- Closes the open end of a cross beam above a side frame, and leads the force in the beam's top wall down into the frame.
- Beam: square tube 160 × 160 × 8, outside corners R12. It ends flush against the frame's inner face, with its top 73 above the frame's top.
- Frame: flat top, with a 24 mm outside radius along its inner edge. Datum: that inner face and the top.
- At two of the four places a slot for a wheel opens in the frame's top; nothing may reach further than 94 from the inner face.
- Worst load: about 9 kN m of bending at the beam's end, when the machine is pushed sideways.
- It is welded all round and must keep water out.
- 240 a year.

The walls should run on from the beam's own, so the piece is cut from 160 × 100 × 8 tube in S355. It has the beam's width, wall and corners. A saw cuts the wedge and a mill copes it. What remains is a sloping top with two cheeks.

The slope is 40 degrees. It comes down 73 mm in 87, which leaves 7 mm to the slot's limit for the weld. At 30 degrees it would run 126 mm and foul the slot.

The moment puts 9 kN m / 0.152 m = 59 kN into the beam's top wall. Turned down the slope that becomes 77 kN on 1,280 mm², or 60 MPa.

The frame's edge is round, so a straight cut would leave an open corner below the beam's end. The cheeks are coped to the 24 mm radius and follow it 18 mm down, where the remaining gap is small enough for the weld's root.

The part in CadQuery (millimetres):

```python
"""Beam nose. A wedge of tube that closes the beam's end and slopes down onto the side frame. Its walls are coped to the channel's bend, and the joint is welded closed all round."""

import math
import cadquery as cq

BLOCK_TOP = 46
PATH_LEVEL = -24
ROLLER_D = 130
DENT = 2  # how far a roller presses into the rubber
ROLLER_Z = BLOCK_TOP - PATH_LEVEL + ROLLER_D / 2 - DENT
COLLAR_TOP = 44
FRAME_HALF, FRAME_WALL, FRAME_TOP, BEND_R = 135, 8, 417, 16
STRIP_T = 25
STRIP_Z = ROLLER_Z + COLLAR_TOP
FRAME_FOOT = STRIP_Z + STRIP_T
FRAME_H = FRAME_TOP - FRAME_FOOT
BEAM = 160
BEAM_WALL = 8
BEAM_R = 12
BEAM_Z = 410
NOSE_ANGLE, NOSE_TUBE, NOSE_RISE = 40, 100, BEAM_Z + BEAM / 2 - FRAME_TOP
NOSE_DROP = 18  # so far the cope follows the bend down; the gap under its tip is less than 0.8, and the weld's root fills it
NOSE_RUN = NOSE_RISE / math.tan(math.radians(NOSE_ANGLE))


def make_tube(length, height):
    bore = (
        cq.Workplane("YZ")
        .rect(BEAM - 2 * BEAM_WALL, height - 2 * BEAM_WALL)
        .extrude(length)
        .edges("|X")
        .fillet(BEAM_R - BEAM_WALL)
    )
    return cq.Workplane("YZ").rect(BEAM, height).extrude(length).edges("|X").fillet(BEAM_R).cut(bore)


envelope = (
    cq.Workplane("XY", origin=(0, 0, -NOSE_DROP))
    .box(NOSE_RUN + NOSE_DROP, 2 * BEAM, NOSE_RISE + NOSE_DROP, centered=(False, True, False))
)
frame = (
    cq.Workplane("XY", origin=(0, 0, -FRAME_H))
    .box(2 * FRAME_HALF, 2 * BEAM, FRAME_H, centered=(False, True, False))
    .edges("|Y")
    .fillet(BEND_R + FRAME_WALL)
)

nose = (
    make_tube(NOSE_RUN + NOSE_RISE, NOSE_TUBE)
    .translate((0, 0, -NOSE_TUBE / 2))
    .rotate((0, 0, 0), (0, 1, 0), NOSE_ANGLE)
    .translate((0, 0, NOSE_RISE))
    .intersect(envelope)
    .cut(frame)
)

result = nose
```
